- Job: hollow output shaft of an underwater grabber's wrist. It carries the jaw head, and a push rod works through it.
- Datum: rear face of the front bearing is z = 0, forward positive.
- Bearing: 25 × 37 × 7, fitted from the front.
- Seals: two O-rings 20 × 2 at z = 32 and 41, in a 20.3 bore that ends at z = 49.
- Jaw head: from z = 50, with a 19.04 bore and a step at z = 70. Two screws with 4 mm dogs at z = 62 key it on.
- Jaw motor: flange 47 across, face at z = -8, four M3 screws on a 40 circle. The tube round it has a 49 bore.
- Push rod and nut: 10 mm, sealed in the spindle.
- Loads: 160 N sideways at z = 195; 4 N m; 1,400 N from the rod, either way; 3.02 MPa of sea water.
- 15 a year.

Seals rub on this shaft in sea water, so it is 316, turned from bar. Journal, seal land and reamed 10 mm bore are made in one chucking, to run true.

The outside steps down forward: 25 for the bearing, 20 for the seals, 19 for the jaw head. The bearing passes over the seal land without touching it, and a taper leads the O-rings up from the 19 end. Sealing at 20 also limits the sea's inward push to 949 N; at 25 it would be 1,480.

Just ahead of the bearing the moment is 160 × 187.5 = 30 N m. The 20 mm section with its bore sees 41 MPa.

A rear flange, 47 across and 6 thick, takes the motor's screws in tapped holes. A 28 mm shoulder locates the bearing.

When the jaws close, the head presses on the spindle's end face. When they open, two blind holes, 4.1 wide and 2.4 deep, hold the dogs: 1,400 N shears them at 56 MPa. Being blind, they keep the rod's bore whole.

The model, in build123d:

```python
"""Wrist spindle. Here z = 0 lies 20 mm ahead of the brief's datum: the front bearing's rear face is at z = -20."""

import math
from collections import namedtuple
from build123d import *

Z = Vector(0, 0, 1)
PITCH = {2: 0.4, 2.5: 0.45, 3: 0.5, 4: 0.7, 5: 0.8, 6: 1}
Drilling = namedtuple("Drilling", "at along d depth core pitch ream blind bore")


def plain(points, along, d, depth, bore=None, blind=False):
    """Drilled holes; bore is a counterbore's (diameter, depth)."""
    return [Drilling(Vector(p), along, d, depth, depth, 0, False, blind, bore) for p in points]


def tapped(points, along, d, depth, pitch=None, through=0):
    """Tapped holes: blind, with the core two pitches deeper, or with the core through a wall of that thickness."""
    pitch = pitch or PITCH[d]
    return [Drilling(Vector(p), along, d, depth, through or depth + 2 * pitch, pitch, False, not through, None) for p in points]


def polar(radius, angle, z=0):
    return Vector(radius * math.cos(math.radians(angle)), radius * math.sin(math.radians(angle)), z)


def circle(diameter, count, z=0, start=0):
    return [polar(diameter / 2, start + 360 * k / count, z) for k in range(count)]


def radial(kind, diameter, z, angles, *sizes, **more):
    """Holes of one kind that point at the axis."""
    return [h for a in angles for h in kind([polar(diameter / 2, a, z)], polar(-1, a), *sizes, **more)]


PLUG_L = 20
NOSE_L = 29
WRIST_BEARING = (25, 37, 7)
SPINDLE_D = 20
SPINDLE_END_D = 19
WRIST_JOURNAL = WRIST_BEARING[2] + 0.5 - PLUG_L
SPINDLE_REAR, SPINDLE_END, WRIST_FLANGE_D, WRIST_PCD, ROD_D = -28, 50, 47, 40, 10
HEAD_SCREW_Z = 42
WRIST_SPINDLE = [(ROD_D, SPINDLE_REAR, 0.5), (WRIST_FLANGE_D, SPINDLE_REAR, 0.5), (WRIST_FLANGE_D, SPINDLE_REAR + 6, 0.5), (28, SPINDLE_REAR + 6), (28, -PLUG_L), (WRIST_BEARING[0], -PLUG_L),
                 (WRIST_BEARING[0], WRIST_JOURNAL, 0.5), (SPINDLE_D, WRIST_JOURNAL), (SPINDLE_D, NOSE_L - 3), (SPINDLE_END_D, NOSE_L), (SPINDLE_END_D, SPINDLE_END, 0.5), (ROD_D, SPINDLE_END, 0.8)]
DOG, DOG_SEAT, HEAD_SCREWS = (4, 3), 2.4, (90, 270)  # two dog-point screws key the jaw head to the spindle
SPINDLE_HOLES = tapped(circle(WRIST_PCD, 4, SPINDLE_REAR, 45), Z, 3, 6, through=6) + radial(plain, SPINDLE_END_D, HEAD_SCREW_Z, HEAD_SCREWS, DOG[0] + 0.1, DOG_SEAT, blind=True)


def outline(corners, plane=Plane.XY):
    """A face from corners, each rounded by its radius."""
    points, runs = [Vector(x, y) for x, y, _ in corners], []
    for k, p in enumerate(points):
        a, b, r = (points[k - 1] - p).normalized(), (points[(k + 1) % len(points)] - p).normalized(), corners[k][2]
        half = math.radians(a.get_angle(b)) / 2
        runs.append((p + a * r / math.tan(half), p + (a + b).normalized() * (r / math.sin(half) - r), p + b * r / math.tan(half)) if r else (p, p, p))
    edges = []
    for k, run in enumerate(runs):
        edges.append(Edge.make_line(runs[k - 1][2], run[0]))
        if corners[k][2]:
            edges.append(Edge.make_three_point_arc(*run))
    return plane * Face(Wire(edges))


def half_section(profile):
    """(radius, z) of a turned profile, with its chamfers."""
    points, out = [Vector(p[0] / 2, p[1]) for p in profile], []
    for k, p in enumerate(points):
        size = profile[k][2] if len(profile[k]) > 2 else 0
        out += [p + (q - p).normalized() * size for q in (points[k - 1], points[(k + 1) % len(points)])] if size else [p]
    return [(p.X, p.Y) for p in out]


def turned(profile):
    return outline([(r, z, 0) for r, z in half_section(profile)], Plane.XZ)


def drill(holes):
    """Cuts holes into the part that is being built; a blind one ends in the drill's point."""
    tools = []
    for h in holes:
        core = h.d - h.pitch
        steps = [(h.bore[0], 0), h.bore, (h.d, h.bore[1])] if h.bore else [(h.d, 0)]
        steps += [(h.d, h.depth)] + [(core, h.depth), (core, h.core)] * (h.core > h.depth)
        tool = Solid.revolve(turned([(0, 0), *steps, (0, h.core + 0.3 * core * h.blind)]), 360, Axis.Z)
        tools.append(Plane(h.at, z_dir=h.along) * tool)
    add(tools, mode=Mode.SUBTRACT)


profile = WRIST_SPINDLE
holes = SPINDLE_HOLES

with BuildPart() as part:
    revolve(turned(profile), Axis.Z)
    if holes:
        drill(holes)

result = part.part
```
